At each end of its travel an air piston must be stopped softly. Design the element that does it; a year's build takes 10,000.

It sits on a flat aluminium face of 36 mm diameter, inside a 40 mm bore. From that face rises a spigot: a neck 18 mm across and 1.1 mm high, then a head 19 mm across and 0.8 mm high. The middle must stay open: at one end the 12 mm piston rod passes through it, at the other the piston's nut, 15 mm across its corners. The piston's flat steel face, 39.4 mm across, must come to rest 4 mm above the seat.

Each stop brings 0.7 J with up to 1,257 N of air force still pushing. The element may give by less than 2 mm. To start the return stroke, air arrives round the outside and must act on the whole piston at once. Expect grease, −5 to 60 °C, and no tools or glue at fitting.

Nitrile rubber stands the grease and is pressed in a simple mould. The stop must take 0.7 J plus the air's work, 1257 N × 1 mm = 1.26 J, within about 1 mm. That calls for a hard grade, 90 Shore A; the peak force is then an estimated 4.4 kN, to be tested.

The pad is a ring 35 mm across and 4 mm thick, leaving 2.5 mm to the bore for air and for bulging. Its lowest 1.1 mm has an 18 mm bore that snaps under the spigot's head. Above that the bore is 19.2 mm, so the head is free.

Four channels, 3 mm wide and 0.8 mm deep, cross the face. Without them the return air would first act only outside the 34 mm contact circle, on 349 mm²: 209 N at 6 bar instead of 754 N, or 686 N at the rod's end.

The model, in FreeCAD:

```python
"""Cushion pad."""

import FreeCAD as App
import Part
from FreeCAD import Vector

LEAD_IN = 0.5
NECK_D = 18
NECK = 1.1
BARB_D = 19
PAD_D, PAD_T, PAD_PLAY = 35, 4, 0.2
VENTS, VENT_W, VENT = 4, 3, 0.8


def rim(part, d, z):
    """The circular edge of diameter d at height z."""
    return [e for e in part.Edges
            if isinstance(e.Curve, Part.Circle)
            and abs(2 * e.Curve.Radius - d) < 1e-3
            and abs(e.Curve.Center.z - z) < 1e-3]


pad = Part.makeCylinder(PAD_D / 2, PAD_T)
pad = pad.cut(Part.makeCylinder(NECK_D / 2, PAD_T))
pad = pad.cut(Part.makeCylinder((BARB_D + PAD_PLAY) / 2, PAD_T, Vector(0, 0, NECK)))
pad = pad.makeChamfer(LEAD_IN, rim(pad, PAD_D, PAD_T))

# vents: air reaches the whole piston while it rests here
vent = Part.makeBox(PAD_D / 2, VENT_W, VENT, Vector(PAD_D / 4, -VENT_W / 2, PAD_T - VENT))
for i in range(VENTS):
    pad = pad.cut(vent.rotated(Vector(0, 0, 0), Vector(0, 0, 1), 45 + i * 360 / VENTS))

result = pad.removeSplitter()
Part.show(result)
```
